- A pair of these joins a pick head's upright to the horizontal plate that carries it, one on each side.
- Datum: the head's axis (x 0) and the plate's underside (z 0). The plate is 12 mm thick and ends at x -72. Its edge has M5 threads at x -108 and -86, and 4 mm pins at -97 and -77, all at z 6.
- The upright fills x -72 to -62 up to z 76. Its edge has M5 threads at z 24 and 52, and pins at z 12 and 38, all at x -67.
- The pins stand out 6 mm.
- The head travels square to the gusset's face, past the hangers of its beam. These reach out to x -88.4 and down to z 56, and the gusset must clear them.
- The tool's mouth, at z -38, must pass over a spindle with 1.1 mm of room all round.
- Load: 121 N upward on the axis if the head jams.
- 48 a year.

Screws alone can't place this head. M5 in 5.5 mm holes, 22 mm apart, could tilt it by 0.5 / 22. At the tool's mouth, 44 mm below the screws, that is 1 mm, nearly all the room round the spindle. So the pins locate and the screws only clamp.

Each pair gets one reamed hole and one slot that points at it, 0.03 mm wider than the pin. The slot takes up errors in the pins' spacing but still stops rotation.

The gusset is 6 mm thick, as long as the pins stand out. A jam puts 121 x 97 / 2 = 5.9 N m on each gusset, or about 290 N on the nearer of two pins 20 mm apart: 12 MPa on the slot's wall. The sloping rear edge passes the hangers' lower corners with 2.3 mm to spare; a square corner would strike them. It cuts away only metal beyond the direct path from foot to upright. I mill it from 6061 and leave it bare, as anodising would tighten the holes and slots on their pins.

The part in CadQuery (millimetres):

```python
"""Head gusset, drawn flat: x is the brief's x, y is the brief's z, and z is the thickness."""

import cadquery as cq

CROSS_T = 12
HEAD_BACK_X = -72
HEAD_BACK_H = 76
HEAD_T = 10
GUSSET_T = 6
GUSSET_FOOT_SCREWS = (-108, -86)
GUSSET_BACK_SCREWS = (24, 52)
GUSSET_FOOT_DOWELS = (-97, -77)
GUSSET_BACK_DOWELS = (12, 38)
M5_CLEAR = 5.5
DOWEL_D = 4
LEAD_IN = 0.5
PIN_SLOT_RUN, PIN_SLOT_PLAY = 1, 0.03  # room of a pair's second dowel, along and across its slot


def pin_slot(body, d, point, angle):
    """A slot with a lead-in for the second dowel of the pair, in line with the first."""
    width = d + PIN_SLOT_PLAY
    x, y = point
    rim = cq.selectors.BoxSelector((x - d, y - d, GUSSET_T - 0.1), (x + d, y + d, GUSSET_T + 0.1))
    return (
        body.pushPoints([point])
        .slot2D(PIN_SLOT_RUN + width, width, angle)
        .cutThruAll()
        .edges(rim)
        .chamfer(LEAD_IN)
    )


GUSSET_SCREWS = [(x, CROSS_T / 2) for x in GUSSET_FOOT_SCREWS] + [(HEAD_BACK_X + HEAD_T / 2, z) for z in GUSSET_BACK_SCREWS]
GUSSET_DOWELS = [(x, CROSS_T / 2) for x in GUSSET_FOOT_DOWELS] + [(HEAD_BACK_X + HEAD_T / 2, z) for z in GUSSET_BACK_DOWELS]


def make_head_gusset():
    edge = HEAD_BACK_X + HEAD_T + 3
    body = (
        cq.Workplane("XY", origin=(0, 0, GUSSET_T))
        .polyline([(-118, -2), (edge, -2), (edge, HEAD_BACK_H), (HEAD_BACK_X + 2, HEAD_BACK_H), (-118, CROSS_T + 2)])
        .close()
        .extrude(-GUSSET_T)
    )
    body = body.pushPoints(GUSSET_SCREWS).hole(M5_CLEAR)
    # The loose side of two dowels: a reamed hole locates, and a slot that points at it clocks.
    body = body.pushPoints(GUSSET_DOWELS[::2]).cskHole(DOWEL_D, DOWEL_D + 2 * LEAD_IN, 90)
    body = pin_slot(body, DOWEL_D, GUSSET_DOWELS[1], 0)
    body = pin_slot(body, DOWEL_D, GUSSET_DOWELS[3], 90)
    return body.pushPoints([(-86, 30)]).hole(12)


result = make_head_gusset()
```
